- Carries one phase or the neutral from a charging station's socket into a test lead.
- Datum: rear face of the plug's insulating floor, on the pin's axis; forward is towards the station.
- Station contact: a sleeve for a Ø6 mm pin. The tip must stand 27.5 mm forward, so that earth meets first.
- Floor: 3 mm thick, hole Ø6.2 mm.
- Retainer: plate from 2.5 to 5.5 mm behind the datum, hole Ø4.8 mm. Floor and plate must hold the pin both ways.
- Lead: a stranded 2.5 mm² core, soldered on before assembly. Resin will be poured up to 17 mm behind the datum and must cover all bare metal.
- Nearest pin: 13.8 mm between axes.
- 10 A; up to 100 N along the axis.
- 8,000 a year.

At 8,000 a year, a round part with steps and one axial hole belongs on a bar lathe. Free-cutting brass turns quickly and solders well, and silver plating keeps the contact resistance low.

The 6 mm pin ends in a 2 mm radius that leads it into the sleeve. Its collar, 8.5 × 2.5 mm, fills the space between floor and retainer. Against the retainer it bears on π/4 × (8.5² − 4.8²) = 39 mm², so 100 N makes 2.6 MPa.

The 4.5 mm barrel passes the retainer's hole with 0.15 mm all round. It ends 13.5 mm behind the datum, which leaves 3.5 mm of resin over it. A 2.3 mm bore, 7 mm deep with a drill point, takes the core. The barrel's wall there is 1.1 mm, or 11.7 mm² of brass: under 1 A/mm² at 10 A.

CAD program (OpenSCAD, mm):

```openscad
// Power pin.

$fn = 96;

SEAT = 32;
COLLAR_L = 2.5;
BARREL_L = 11;
WIRE_DEPTH = 7;
setback = 4.5;  // earth mates first

// radii
pin = 6 / 2;
collar = 8.5 / 2;
barrel = 4.5 / 2;
bore = 2.3 / 2;
tip_round = pin * 2 / 3;

tip = SEAT - setback;
end = -COLLAR_L - BARREL_L;

// A solid of revolution about z from (radius, z) corners.
module turned(profile) {
    rotate_extrude() polygon(profile);
}

turned(concat(
    [[0, tip]],
    [for (i = [0 : $fn / 4])
        let (a = 90 - i * 360 / $fn)
        [pin - tip_round + tip_round * cos(a), tip - tip_round + tip_round * sin(a)]],
    [
        [pin, 0],
        [collar, 0],
        [collar, -COLLAR_L],
        [barrel, -COLLAR_L],
        [barrel, end],
        [bore, end],
        [bore, end + WIRE_DEPTH],
        [0, end + WIRE_DEPTH + 0.6 * bore]
    ]
));
```
